- One side of the fork of a heavy caster with two wheels on one axle.
- Datum: swivel axis and floor.
- Top: a round steel crown, 250 mm across, with its underside at z 310. The leg is welded there, with its inner face 75 mm from the fork's middle.
- Axle centre 150 mm behind the swivel axis, at z 150. The leg needs a 60 mm bore there, in line with that of the opposite leg.
- The wheels are 300 mm in diameter and sweep a radius of 307 mm about the swivel; stay inside that.
- Load per leg: 19 kN upward at the axle. The whole fork also sees 2.4 kN sideways at the floor when it swings round.
- Production: 200 a year, for indoor floors.

The load stands 150 mm behind the middle of the weld, so the leg is a slanted arm that bends in its own plane. That suits a flat plate on edge: 20 mm S355, laser-cut. The arm is about 121 mm wide between its two slanted edges. Near the top the moment is 19 kN x 0.117 m = 2.2 kN m, which gives 45 MPa. The sideways push adds about 46 MPa over both legs.

The outer face lies 95 mm from the fork's middle, where the crown's chord is 162 mm long. The leg's top edge is 150 mm, so 6 mm of crown is left at each end for the weld.

Below and behind the axle, 25 mm of plate surrounds the bore, and the underside stays 95 mm above the floor. Welding pulls the legs, so both bores are finished in line afterwards. The program shows the finished bore; the laser cuts it to 54 mm only, which leaves 3 mm all round to bore out.

The part in build123d (millimetres):

```python
"""Caster leg. x runs back from the swivel axis and y up from the floor; z = 0 is the middle of the plate's thickness."""

import math
from build123d import *

CUT = Mode.SUBTRACT
LEAD_IN = 1
FLANGE_T = 20
WHEEL_D = 300
AXLE_Z = WHEEL_D / 2
TRAIL = 150
CROWN_LOW = 310
LEG_BORE = 60


def rounding(before, corner, after, radius):
    """Start, middle and end of the arc that rounds a corner."""
    a, b = (before - corner).normalized(), (after - corner).normalized()
    half = math.radians(a.get_angle(b)) / 2
    run = radius / math.tan(half)
    return corner + a * run, corner + (a + b).normalized() * (radius / math.sin(half) - radius), corner + b * run


def outline(*points):
    """A face through corners (x, y) or (x, y, radius)."""
    at = [Vector(*p[:2]) for p in points]
    corners = [rounding(at[k - 1], at[k], at[(k + 1) % len(at)], p[2]) if p[2:] and p[2] else (at[k],) for k, p in enumerate(points)]
    edges = []
    for this, following in zip(corners, corners[1:] + corners[:1]):
        if len(this) == 3:
            edges.append(Edge.make_three_point_arc(*this))
        if (following[0] - this[-1]).length > 1e-6:
            edges.append(Edge.make_line(this[-1], following[0]))
    face = Face(Wire(edges))
    return face if face.normal_at().Z > 0 else -face


def holes(d, points):
    with Locations(*points):
        Circle(d / 2, mode=CUT)


def plate(face, t, *drilled):
    """A flat plate about z = 0, with (diameter, points) holes."""
    with BuildPart() as p:
        with BuildSketch():
            add(face)
            for d, points in drilled:
                holes(d, points)
        extrude(amount=t / 2, both=True)
    return p.part


side = outline((-75, CROWN_LOW), (-75, CROWN_LOW - 25, 20), (TRAIL - 25, AXLE_Z - 55, 45), (TRAIL + 55, AXLE_Z - 55, 50), (TRAIL + 55, AXLE_Z + 40, 60), (75, CROWN_LOW))
with BuildPart() as p:
    add(plate(side, FLANGE_T))
    with Locations((TRAIL, AXLE_Z, FLANGE_T / 2)):
        CounterSinkHole(LEG_BORE / 2, LEG_BORE / 2 + LEAD_IN, counter_sink_angle=90)

result = p.part
```
